This is the part of a robotic mower that grips the lawn. It goes round a polypropylene wheel body.

- Wheel body: outside diameter 226 mm in the middle, 36 mm wide, with a plain surface that tapers from 226.4 mm on the mower's side to 225.6 mm on the outside.
- The axle runs 122.5 mm above the ground, and a cleaning brush ends at that radius.
- Each wheel carries up to 66 N and pushes with 31 N on a 40 % slope; a jammed wheel makes that 82 N.
- It must grip wet grass without tearing it, turn on the spot, and roll quietly on paving.
- It runs forward and backward equally, on either side of the mower.
- It may not creep or come off, and there is no budget of labour for fitting it.
- Sunlight, frost and grass juice. 30,000 a year.

Moulding the tread straight onto the wheel removes the fitting work. TPE bonds to polypropylene as it is injected. The push enters where the tread meets the ground, so only a small part of the joint carries it. If all 82 N went through the 162 mm² under a single lug, they would shear it with 0.5 MPa. A sound bond holds until the TPE itself tears, at several MPa.

A band about 5.5 mm thick carries lugs 4 mm high, up to the 122.5 mm radius. There are 24 in each of two rows, staggered by half a pitch. One row's lugs therefore reach the ground between those of the other, which evens out the rolling on paving.

Each lug is 12 mm wide at the middle of the tread and 6 mm at its edge. The mould parts between the rows, and this taper lets each half draw off sideways without slides. It also opens the grooves outward, so grass can leave. The lugs are symmetrical, so the tread runs alike both ways. Grip on wet grass is still to be tested.

The model, in CadQuery:

```python
"""Tread. Two staggered rows of lugs, widest in the middle, where the mould parts.
The axle is the z axis, which points away from the mower; z = 0 is the middle of the tread."""

import cadquery as cq

WHEEL_D = 245
WHEEL_W = 36
RIM_R = 113
TREAD_R, LUGS, LUG_WIDE = 118.5, 24, (12, 6)

half, tip = WHEEL_W / 2, WHEEL_D / 2
wide, narrow = LUG_WIDE

envelope = (
    cq.Workplane("XZ")
    .polyline([(0, 0), (tip, 0), (tip - 0.5, half - 2.5), (TREAD_R - 1, half), (0, half)])
    .close()
    .revolve(360, (0, 0), (0, 1))
)
lug = (
    cq.Workplane("YZ", origin=(TREAD_R - 2, 0, 0))
    .polyline([(-wide / 2, 0), (wide / 2, 0), (narrow / 2, half), (-narrow / 2, half)])
    .close()
    .extrude(tip + 1 - (TREAD_R - 2))
    .intersect(envelope, clean=True)
)
lugs = cq.Workplane("XY").newObject(
    [
        lug.rotate((0, 0, 0), (1, 0, 0), 180 * (k % 2)).rotate((0, 0, 0), (0, 0, 1), 180 * k / LUGS).val()
        for k in range(2 * LUGS)
    ]
)

tread = (
    cq.Workplane("XZ")
    .polyline([(RIM_R + 0.2, -half), (TREAD_R - 0.5, -half), (TREAD_R, 0), (TREAD_R - 0.5, half), (RIM_R - 0.2, half)])
    .close()
    .revolve(360, (0, 0), (0, 1))
    .union(lugs)
)

result = tread
```
